This panel closes the back of a robot's chassis, 600 mm wide, up to 496 mm above the floor. Positions are (sideways from the middle, height) in mm, with plus toward the robot's left. Posts have M4 threads at ±278, heights 120, 440 and 466; rails touch it at heights 265 to 305 and 456 to 496. It carries three 44 mm round fittings, a socket at (160, 415), an isolator switch at (160, 345) and a charging inlet at (−160, 415), screws 32 to each side; a breaker panel, body 94 × 110, at (0, 380), screws at ±56, ±45; an M5 earth stud at (−160, 345); a distance sensor at (0, 150), screws at ±19, −7, lead 19 above; and edge sensors at (±228, 420), their lower ends leaning 17° outward, screws 18 above and 12 below along that axis, lead 3 above. The screws of all these devices are M4, and the sensors' plugs are 8 mm across. Nozzle arms swing at ±205 to ±255, up to 110 high. Plugs are pushed in with 100 N; 20 yearly.

Everything here is a hole in a flat sheet, so laser cutting does the whole panel in one pass with no tool to pay for. I use 2 mm 5052: light, and it needs no paint against site damp. The rails behind it, just above and below the round fittings, take the push of the plugs.

The round fittings get 45 mm holes and the breaker panel a window of 95 × 111 mm, half a millimetre clear all round. Their screws and those of the sensors go into clinch nuts in 5.4 mm holes, so each device comes off from outside. Leads pass through 9 mm holes with their plugs on.

The frame is welded and will scatter, so the six post holes are 5 mm for M4. The lower edge stops 75 mm above the floor. Two notches, 57 mm wide and reaching 130 mm above the floor, let the nozzle's arms swing with 20 mm to spare above; their corners have a 12 mm radius.

CAD program (build123d, mm):

```python
"""Rear plate, drawn as seen from inside the robot: x runs to the robot's left, y is the height above the floor, and the outer face lies on z = 0."""

from math import cos, radians, sin
from build123d import *

SIDES = (1, -1)  # left, right
UP = (0, 0, 1)
DOWN = (0, 0, -1)
AFT = (0, 1, 0)
CLEAR = {3: 3.4, 4: 4.5, 5: 5.5, 6: 6.6, 8: 9}  # ISO 273 clearance holes
WIDE = {4: 5, 5: 6.6}  # holes that take up the scatter of welded and folded frames
CLINCH_HOLE = 5.4
PLUG_HOLE = 9
SKIN = 2
BODY_HALF = 300
REAR = 430
HEM = 75
SEAM = 500
END_SCREW_Z = (120, 440, 466)
TUBE = 40
POST_X = BODY_HALF - SKIN - TUBE / 2
TRAY_T = 4
FRAME_FOOT, FRAME_TOP = 80, SEAM - TRAY_T
ARM_X = 212
ARM_T = 6
GAUGE_W = 30
RANGE_SCREWS = [(-19, -7), (19, -7)]
RANGE_LEAD = 19
REAR_SENSOR_Z = 150
FLOOR_SENSOR_BOLTS = [(-18, 0), (12, 0)]
FLOOR_PLUG = (-3, 0)
FLOOR_SENSOR_Y = -362
FLOOR_SENSOR_Z, REAR_FLOOR_SENSOR = 420, (228, 17)  # they see the two tracks 250 behind the wheels
PORTS_AT, PORT_D, PORT_SCREW_X = [(160, 415), (160, 345), (-160, 415)], 44, 32  # socket, isolator and charging inlet
PANEL_AT = (0, 380)
PANEL_BODY = (94, 110, 45)
PANEL_BOLTS = [(u, v) for u in (-56, 56) for v in (-45, 45)]
PLATE_EARTH = (-160, 345)


def around(middle, points):
    return [(middle[0] + u, middle[1] + v) for u, v in points]


def circles(points, d, plane=Plane.XY):
    with BuildSketch(plane) as sketch:
        with Locations(*points):
            Circle(d / 2)
    return sketch.sketch


def holes(points, d, plane=Plane.XY, depth=30):
    """Holes square to the plane, reaching depth to either side of it."""
    extrude(circles(points, d, plane), depth, both=True, mode=Mode.SUBTRACT)


def outline(corners, radius=0, plane=Plane.XY):
    with BuildSketch(plane) as sketch:
        with BuildLine():
            if radius:
                FilletPolyline(*corners, radius=radius, close=True)
            else:
                Polyline(*corners, close=True)
        make_face()
    return sketch.sketch


def panel(u0, u1, v0, v1, radius=0, plane=Plane.XY):
    return outline([(u0, v0), (u1, v0), (u1, v1), (u0, v1)], radius, plane)


def raise_by(sketch, height, mode=Mode.ADD):
    extrude(sketch, height, dir=UP, mode=mode)


def window(sketch):
    extrude(sketch, 30, both=True, mode=Mode.SUBTRACT)


def elevation(places, points=((0, 0),)):
    """Points of several places, as seen from the front."""
    return [tuple((place * Pos(*p)).position)[::2] for place in places for p in points]


def floor_sensor_at(x, angle, rear=False):
    """Its x points where it looks, along the sheet that carries it."""
    out, on = sin(radians(angle)), -cos(radians(angle))
    return Location(Plane((x, REAR, FLOOR_SENSOR_Z), (out, 0, on), AFT) if rear else Plane((x, FLOOR_SENSOR_Y, FRAME_FOOT - TRAY_T), (out, on, 0), DOWN))


PORT_BOLTS = [p for middle in PORTS_AT for p in around(middle, [(s * PORT_SCREW_X, 0) for s in SIDES])] + around(PANEL_AT, PANEL_BOLTS)
PLATE_SENSORS = [floor_sensor_at(*(s * v for v in REAR_FLOOR_SENSOR), rear=True) for s in SIDES]
REAR_NUTS = PORT_BOLTS + around((0, REAR_SENSOR_Z), RANGE_SCREWS) + elevation(PLATE_SENSORS, FLOOR_SENSOR_BOLTS)

with BuildPart() as plate:
    raise_by(panel(-BODY_HALF, BODY_HALF, HEM, FRAME_TOP, 2), SKIN)
    holes([(s * POST_X, z) for s in SIDES for z in END_SCREW_Z], WIDE[4])
    holes(PORTS_AT, PORT_D + 1)  # socket, isolator and charging inlet
    with BuildSketch():
        with Locations(PANEL_AT):
            RectangleRounded(PANEL_BODY[0] + 1, PANEL_BODY[1] + 1, 3)  # for the breaker panel
    extrude(amount=SKIN, mode=Mode.SUBTRACT)
    holes(REAR_NUTS, CLINCH_HOLE)
    holes([PLATE_EARTH], CLEAR[5])  # earth stud
    holes([(0, REAR_SENSOR_Z + RANGE_LEAD), *elevation(PLATE_SENSORS, [FLOOR_PLUG])], PLUG_HOLE)
    for s in SIDES:
        window(panel(s * (ARM_X - 12), s * (ARM_X + ARM_T + GAUGE_W + 9), 0, 130, 12))  # for the nozzle's arm and roller

result = plate.part
```
